When a robot lets go of its tool, the cooling water on the robot's side must shut off by itself. This part is the moving valve in the coupling's nose.

Distances run back from the nose's tip.
1. Shut, it lies flush with the tip and fills a 19 mm bore, 3.2 mm long, with an O-ring 16.3 x 1.5. Behind that bore a lead-in opens to 19.8 mm over 1.2 mm; from there the nose widens at 45 degrees to 23 mm.
2. The opposite half pushes it back 11 mm on its flat front.
3. A fixed guide pin, 5.92 mm thick, has its end 20 mm back; the pin's shoulder is 38.6 mm back.
4. A spring, 17 mm outside and 13.4 mm inside, presses 6 mm back with about 43 N.
5. Water at 7 bar, to 45 °C, must pass round it when open.
6. One million strokes. 400 a year.

Acetal slides on steel in water without grease and does not corrode, so I turn the valve from rod. It swells a little when warm and wet, and the fits allow for that: the 18.8 mm head has 0.1 mm a side in its bore, and at full lift 0.6 mm remains before the guide's shoulder.

A 45 degree shoulder behind the head stops it in the nose. Water pushes with 284 mm² × 0.7 = 198 N and the spring adds 43. On the 38 mm² that touch, this makes 6.3 MPa, which is light for acetal.

The shoulder's rim is 21 mm, large enough to seat and to carry the spring, and leaves a ring of 69 mm² for the water in the 23 mm bore. A 12 mm tail runs inside the spring. Its 6 mm bore, 22 mm deep, overlaps the guide pin by 7 mm when shut and 18 mm when open. The bore is blind, so its water leaves past the pin and damps the stroke.

CAD program (build123d, mm):

```python
"""Poppet. The nose's tip is at z = 14, and distances back from it run toward -z."""

from build123d import *

NOSE_H = 14
SEAT_D = 19
SEAT_L = 4
SLIDE_PLAY = 0.04
POPPET_SEAT = NOSE_H - SEAT_L - 2
POPPET_PLAY = 0.1


def section(points):
    """The half section of a round piece, as (radius, height)."""
    return Plane.XZ * Face(Wire.make_polygon(points))


def groove(r, floor, z, width):
    """A seal groove about height z, in a profile that runs upward."""
    return [(r, z - width / 2), (floor, z - width / 2), (floor, z + width / 2), (r, z + width / 2)]


def valve_head(d, top, play=SLIDE_PLAY):
    """A head that fills a seat of that diameter, with its seal groove; from below upward."""
    r = d / 2 - play
    return [(r, top - SEAT_L + play), *groove(r, d / 2 - 1.2, top - SEAT_L / 2, 2), (r, top - 0.3), (r - 0.3, top), (0, top)]


POPPET_END = -13


def poppet_profile():
    r = SEAT_D / 2 + 1
    return [(3, POPPET_END), (5.5, POPPET_END), (6, POPPET_END + 0.5), (6, POPPET_SEAT), (r, POPPET_SEAT), (r, NOSE_H - SEAT_L - 1), *valve_head(SEAT_D, NOSE_H, POPPET_PLAY), (0, POPPET_SEAT + 1), (3, POPPET_SEAT + 1)]


profile = poppet_profile()

with BuildPart() as piece:
    revolve(section(profile), Axis.Z)

result = piece.part
```
